A finger pressed on top of a toy quadcopter has to reach a small switch inside. Design the piece between them. Heights are from the top of the switch's plunger when released.

- Plunger: 1.6 mm across, 0.25 mm of travel, 1.6 N.
- Switch body: 3.9 x 2.9 mm, top at −2.1 mm.
- Cover: hole 5.9 mm across, in line with the plunger. The cover's outside is at +1.3 mm, and the collar round the hole ends at 0.
- The piece must not fall out of the finished toy, and must never hold the switch pressed, whatever the tolerances.
- It is placed before the cover comes down from above, and has to stay upright until then.
- Dry indoor use by children. 100,000 a year.

A stepped cap in moulded ABS does all of this in one piece. The shank is 5.5 mm across, 0.2 mm clear of the hole all round. A 7.4 mm flange below it is too wide for the hole and keeps the cap in.

The flange's top is 0.3 mm under the cover's collar. That free play absorbs the stack of board, switch and cover, so the collar can't push the cap onto the switch.

The cap is hollow underneath and rests on the plunger. Three ribs leave a 1.7 mm bore round the 1.6 mm plunger, with a lead-in, so the cap stands by itself during assembly. Its lower rim stays 0.8 mm above the switch body, or 0.55 mm when pressed. The top lies level with the cover and has a shallow ring-shaped recess round a central pip.

The part in build123d (millimetres):

```python
"""Power button, top up. The brief's height 0, the top of the released plunger, is at z = 26.6 here."""

from functools import cache
from build123d import *

WALL = 1
GAP = 0.1
CROWN = 27.9
BUTTON_D = 5.5
BUTTON_PIP_D = 1.4
BUTTON_FLANGE_D = 7.4
BUTTON_SEAT = 26.3
BUTTON_RIBS = 3
PLUNGER_D = 1.6
SWITCH_HEIGHT = 3.5
PCB = 0.8
BOARD_Z = 22.3


def outline(points, plane=Plane.XY):
    return Face(Wire.make_polygon([plane.from_local_coords(tuple(p)[:2]) for p in points]))


@cache
def make_power_button():
    r, under, seat = BUTTON_D / 2, BUTTON_SEAT - WALL, BOARD_Z + PCB + SWITCH_HEIGHT
    with BuildPart() as button:  # the hollow cap with its flange
        revolve(outline([
            (0, seat), (r - WALL - 0.05, seat), (r - WALL, under),
            (BUTTON_FLANGE_D / 2, under), (BUTTON_FLANGE_D / 2 - 0.02, BUTTON_SEAT), (r, BUTTON_SEAT), (r - 0.03, CROWN - 0.2), (r - 0.25, CROWN),
            (r - 0.9, CROWN), (r - 1.1, CROWN - 0.2), (BUTTON_PIP_D / 2 + 0.2, CROWN - 0.2), (BUTTON_PIP_D / 2, CROWN + 0.05), (0, CROWN + 0.05)], Plane.XZ), Axis.Z)
        bore = (PLUNGER_D + GAP) / 2  # between these ribs it stands on the switch's plunger until the cover is on
        with BuildPart(mode=Mode.PRIVATE) as rib:
            extrude(outline([(bore, seat + GAP), (bore, under + 0.3), (bore + 0.3, under), (r - WALL / 2, under), (r - WALL / 2, seat + GAP)], Plane.XZ), 0.45, both=True)
        with PolarLocations(0, BUTTON_RIBS):
            add(rib.part)
    return button.part


result = make_power_button()
```
